A red marker 12 mm across rises and falls at the top of a valve's knob, and this part keeps splashes off it while leaving it visible from every side. Heights are from the top of the drive sleeve on which it stands, which has a 13 mm bore: the marker reaches 8.8 mm when open; the knob's inner ceiling is at 2 mm, its top at 4.5 mm, with a 15.3 mm hole between them; and under that ceiling is a slot 17.7 mm over two flats and 20.4 mm across its round ends. It turns with the knob, carries no load but a careless knock, meets acid fumes at up to 60 °C, and 5,000 are needed a year.

It must be clear and resist acid fumes, which points to PMP, injection moulded and gated on the foot that the knob hides.

No screw or glue is needed. A flat foot, 1.7 mm thick, lies between the sleeve and the knob's ceiling with 0.3 mm of play. It is 20 mm across, so it cannot pass the 15.3 mm hole, and its flats, 17.3 mm apart, make it turn with the knob.

The dome is 15 mm across and 10.3 mm high over all, so 5.8 mm stands above the knob. With a 1.1 mm wall, its bore starts at 12.8 mm and leaves the marker about 0.3 mm of room on each side at the narrow end. The inside ends at 9.2 mm, 0.4 mm above the marker's highest position.

The model, in FreeCAD:

```python
"""Indicator cap."""

from math import radians, sqrt, tan

import FreeCAD as App
import Part
from FreeCAD import Vector

DRAFT = 0.7
CAP_D, CAP_H, CAP_WALL = 15, 10.3, 1.1
FOOT_D, FOOT_AF, FOOT_H = 20, 17.3, 1.7  # the cap's foot, trapped between sleeve and knob
SLOPE = tan(radians(DRAFT))


def drafted(outer_d, root, tip, rounded):
    """A pin that thins from root to tip by the draft, with its tip's edge rounded."""
    lean = SLOPE * (tip - root)
    pin = Part.makeCone(outer_d / 2, outer_d / 2 - lean, tip - root, Vector(0, 0, root))
    rim = [e for e in pin.Edges if abs(e.CenterOfMass.z - tip) < 1e-4]
    return pin.makeFillet(rounded, rim)


def two_flats(d, across):
    y = across / 2
    x = sqrt((d / 2) ** 2 - y ** 2)
    edges = [
        Part.Arc(Vector(x, -y, 0), Vector(d / 2, 0, 0), Vector(x, y, 0)),
        Part.LineSegment(Vector(x, y, 0), Vector(-x, y, 0)),
        Part.Arc(Vector(-x, y, 0), Vector(-d / 2, 0, 0), Vector(-x, -y, 0)),
        Part.LineSegment(Vector(-x, -y, 0), Vector(x, -y, 0)),
    ]
    return Part.Face(Part.Wire([e.toShape() for e in edges]))


cap = two_flats(FOOT_D, FOOT_AF).extrude(Vector(0, 0, FOOT_H))
cap = cap.fuse(drafted(CAP_D, FOOT_H, CAP_H, CAP_WALL))
cap = cap.cut(drafted(CAP_D - 2 * CAP_WALL, 0, CAP_H - CAP_WALL, 0.5))

result = cap.removeSplitter()
Part.show(result)
```
